A robot arm's turret cover must lift straight up with the arm still fitted, so the stretch of its right wall under the shoulder has to be a separate piece. Please design that piece.

Datum: turret axis at bench level; x rearward, y right. The cover's flat wall has its outside at y 43. Its round skirt is 108 mm across, from height 88 to 112. The opening runs from x −41.8 to 5.6, and back to x 19.3 below height 113.3. Inside the skirt is the turntable, 103 mm across, which turns with the cover. It has radial M2 threads at height 95, one at x 0 and one 30° further forward.

The shoulder axis is at x −22.5, height 149.5. A stop pin round it sweeps out to 27 mm radius, through the wall. The upper arm's inner face is at y 51. Handling loads only; painted to match the cover; 200 a year.

The panel continues two surfaces at once, a flat wall and a round skirt with a bevelled top. I print it in PA12 powder, which needs no tool for 200 a year and no supports under the skirt's shelf. The flat wall is 2 mm thick and the skirt 2.3 mm, with 0.3 mm gaps to the cover.

The upper edge is cut to a 27.5 mm radius about the shoulder, 0.5 mm outside the sweep of the stop pin. The rest of the wall ends at height 138.

The foot runs back to x 19. There the skirt's outside is at y = √(54² − 19²) = 50.5, so whatever stays on the cover behind it passes inside the arm at y 51. Two countersunk M2 holes meet the turntable's threads, with the heads just below the surface.

The part in FreeCAD (millimetres):

```python
"""Side panel. Closes the shell under the shoulder"""

import math
import FreeCAD as App
import Part
from FreeCAD import Vector


def polar(r, angle, z=0):
    return Vector(r * math.cos(math.radians(angle)), r * math.sin(math.radians(angle)), z)


SHOULDER_X, SHOULDER_Z = -22.5, 149.5
SCREW_CLEAR, SCREW_HEAD = 2.4, 4.5  # head: of the countersunk screw
WALL = 2
TABLE_D = 103
TURRET_Z, TURRET_TOP, TURRET_HALF, TURRET_W = 88, 185, 60.5, 86
BULGE_D, BULGE_TOP, BULGE_BEVEL = 108, 112, 4
SHELL_SCREW_Z, SHELL_SCREW_ANGLES = 95, (90, 120)
PANEL_X, PANEL_FOOT_X, PANEL_TOP = (-41.5, 5.3), 19, 138
HUB_OPENING = 55


def drum(r, edge_z, top_r, top):
    """A cylinder from the turret's foot up to edge_z, then a cone up to top."""
    cylinder = Part.makeCylinder(r, edge_z - TURRET_Z, Vector(0, 0, TURRET_Z))
    return cylinder.fuse(Part.makeCone(r, top_r, top - edge_z, Vector(0, 0, edge_z)))


def countersink(angle, r, z, depth):
    """A radial screw hole, with room for the head outside r."""
    out = polar(1, angle)
    sink = (SCREW_HEAD - SCREW_CLEAR) / 2
    return [
        Part.makeCylinder(SCREW_CLEAR / 2, depth, polar(r - depth, angle, z), out),
        Part.makeCone(SCREW_CLEAR / 2, SCREW_HEAD / 2, sink, polar(r - sink, angle, z), out),
        Part.makeCylinder(SCREW_HEAD / 2, 1, polar(r, angle, z), out),
    ]


def under_shoulder():
    """The stretch of the right wall that lies under the shoulder"""
    y = TURRET_W / 2 - WALL
    depth = BULGE_D / 2 + 1 - y
    z = TURRET_Z - 1
    upper = Part.makeBox(PANEL_X[1] - PANEL_X[0], depth, PANEL_TOP - z, Vector(PANEL_X[0], y, z))
    foot = Part.makeBox(PANEL_FOOT_X - PANEL_X[0], depth, BULGE_TOP + 1 - z, Vector(PANEL_X[0], y, z))
    return upper.fuse(foot).removeSplitter()


turret = Part.makeBox(2 * TURRET_HALF, TURRET_W, TURRET_TOP - TURRET_Z, Vector(-TURRET_HALF, -TURRET_W / 2, TURRET_Z))
r = BULGE_D / 2
bulge = drum(r, BULGE_TOP - BULGE_BEVEL, r - BULGE_BEVEL, BULGE_TOP)
panel = turret.fuse(bulge).common(under_shoulder())

r = TABLE_D / 2 + 0.2
panel = panel.cut(drum(r, BULGE_TOP - 5, r - 3, BULGE_TOP - WALL))

hub_depth = WALL + 0.1
panel = panel.cut(Part.makeCylinder(HUB_OPENING / 2, hub_depth, Vector(SHOULDER_X, TURRET_W / 2 - hub_depth, SHOULDER_Z), Vector(0, 1, 0)))

for angle in SHELL_SCREW_ANGLES:
    for tool in countersink(angle, BULGE_D / 2 - 0.1, SHELL_SCREW_Z, 3):
        panel = panel.cut(tool)

result = panel.removeSplitter()
Part.show(result)
```
